The handle of a breaker turns a flat cam; a pin on that cam moves a slider, which throws the breaker's toggle. The pin is to be designed.
- Datum: the cam's face toward the breaker; distances run toward the breaker.
- Cam: steel, 3 mm thick, with a 5.1 mm hole at a radius of 27.9 mm. Behind it there is free room.
- Slider: a plate from 12.5 to 14.5 mm, with a slot 5.3 mm wide. In each throw the pin slides 8 mm along it and back.
- Breaker's face: at 18 mm, not to be touched.
- Working force: 20 N, square to the slot.
- Worst case: a contact has welded and someone forces the handle with 1.9 N m. The lever is then 23.6 mm, so 1900 / 23.6 = 80 N.
- The pin must stay square to the cam and never come loose.
- 3,000 a year, in dry air of 0 to 50 °C.

The slider pulls 13.5 mm away from a cam that is only 3 mm thick. At 80 N that is a moment of 80 x 13.5 = 1,080 N mm, and in the hole alone it would soon work the pin loose.

So the pin gets a collar, 11 mm across and 2 mm thick, that lies on the cam. The moment presses on its rim, 5.5 mm from the axis, with about 200 N. On the far side the end is upset to a head of 7 x 1 mm, which clamps the cam between head and collar without a thread.

The pin is 5 mm in diameter, which leaves 0.3 mm of play in the slot. Where it leaves the collar it bears 80 x 11.5 / 12.3 = 75 MPa, which C10C takes easily. It is 16 mm long from the cam: 1.5 mm past the slider, 2 mm short of the breaker.

It is cut from wire and the collar is upset in one blow. The same soft steel lets the end be riveted. Zinc protects it.

The part in build123d (millimetres):

```python
"""Cam pin. Its collar lies on the cam, and takes the slider's moment."""

from math import radians, tan
from build123d import *

CAM_T = 3
CAM_PIN_D = 5
CAM_PIN_L = 16
CAM_PIN_COLLAR = (11, 2)
CAM_PIN_STAKE = (7, 1)


def lay(solid, span, axis, mode):
    """Adds a feature that was grown from z = 0 to the piece in hand, from span[0] toward span[1] along the axis."""
    plane, sense = {"X": (Plane.YZ, 1), "Y": (Plane.XZ, -1), "Z": (Plane.XY, 1)}[axis]
    if (span[1] - span[0]) * sense < 0:
        solid = solid.mirror(Plane.XY)
    add(plane.offset(sense * span[0]).location * solid, mode=mode)


def boss(points, d, span, axis="Z", draft=0, mode=Mode.ADD):
    length = abs(span[1] - span[0])
    with BuildPart() as feature:
        with Locations(*[(u, v, length / 2) for u, v in points]):
            if draft:
                Cone(d / 2, d / 2 - length * tan(radians(draft)), length)
            else:
                Cylinder(d / 2, length)
    lay(feature.part, span, axis, mode)


AXIS = [(0, 0)]


def staked_stud(d, length, spigot, sheet, stake, staked):
    """Its shoulder is z = 0; the spigot is upset behind the sheet."""
    head, high = stake
    with BuildPart() as stud:
        boss(AXIS, d, (0, length))
        boss(AXIS, spigot, (-sheet, 0))
        if staked:
            boss(AXIS, head, (-sheet, -sheet - high))
        else:
            boss(AXIS, spigot, (-sheet, -sheet - high * (head / spigot) ** 2))
    return stud.part


staked = True

with BuildPart() as pin:
    add(staked_stud(CAM_PIN_D, CAM_PIN_L, CAM_PIN_D, CAM_T, CAM_PIN_STAKE, staked))
    boss(AXIS, CAM_PIN_COLLAR[0], (0, CAM_PIN_COLLAR[1]))

result = pin.part
```
